Design the conductor for a seven-pole busway section: 30 A, 50 Hz, with a sprung brush sliding along one face at up to 6 N.

It lies in a plastic groove 6.7 mm wide and 1.8 mm deep, in a housing 151 mm long. Taking the housing's ends as datum, an M3 screw must clamp it 7.7 mm beyond each end: a 7 mm cable lug at the feed, a joint bar to the next section at the other. Sections butt conductor to conductor, with 25 mm between their housings. At the feed end a plastic comb with drafted faces stands 12.9 to 13.1 mm beyond the housing, between the conductor's end and the lug's barrel, and must hold the conductor lengthwise: the end stops against it one way, the barrel the other. Allow about 1 mm either way for the screws. Neighbouring poles sit at 13.5 mm pitch and need 5.5 mm of air between them. Seven per product, 140,000 a year.

Hard copper flat, 6.3 × 1.5 mm, is pierced and cropped straight from the coil, so the long edges need no tooling. The section is 9.45 mm², which gives 3.2 A/mm² and about 0.3 W lost over the length. At 13.5 mm pitch, 7.2 mm of air remains between the strips and 6.5 mm between the 7 mm lugs.

The strip is 176 mm long: 12.5 mm stands out at each end. That makes the 25 mm between housings when two sections butt, and leaves 0.4 to 0.6 mm to the comb.

Each tab has a slot of 6 × 3.2 mm centred on the screw, which lets an M3 screw shift about 1.4 mm either way. The copper beside the slot is 1.55 mm wide, just over one thickness, so it pierces cleanly. Current density there rises to 6.5 A/mm², but only under the lug or joint bar, which carries part of the current.

The model, in build123d:

```python
"""Strip."""

from build123d import *

RAIL_L = 151
STRIP_W = 6.3
STRIP_T = 1.5
TAB, EYE_L, EYE_W, EYE_IN = 12.5, 6, 3.2, 4.8  # slots for M3 joint and feed screws
EYE_X = TAB - EYE_IN

with BuildPart() as strip:
    with BuildSketch():
        with Locations((RAIL_L / 2, 0)):
            Rectangle(RAIL_L + 2 * TAB, STRIP_W)
        with Locations((-EYE_X, 0), (RAIL_L + EYE_X, 0)):
            SlotOverall(EYE_L, EYE_W, mode=Mode.SUBTRACT)
    extrude(amount=STRIP_T)

result = strip.part
```
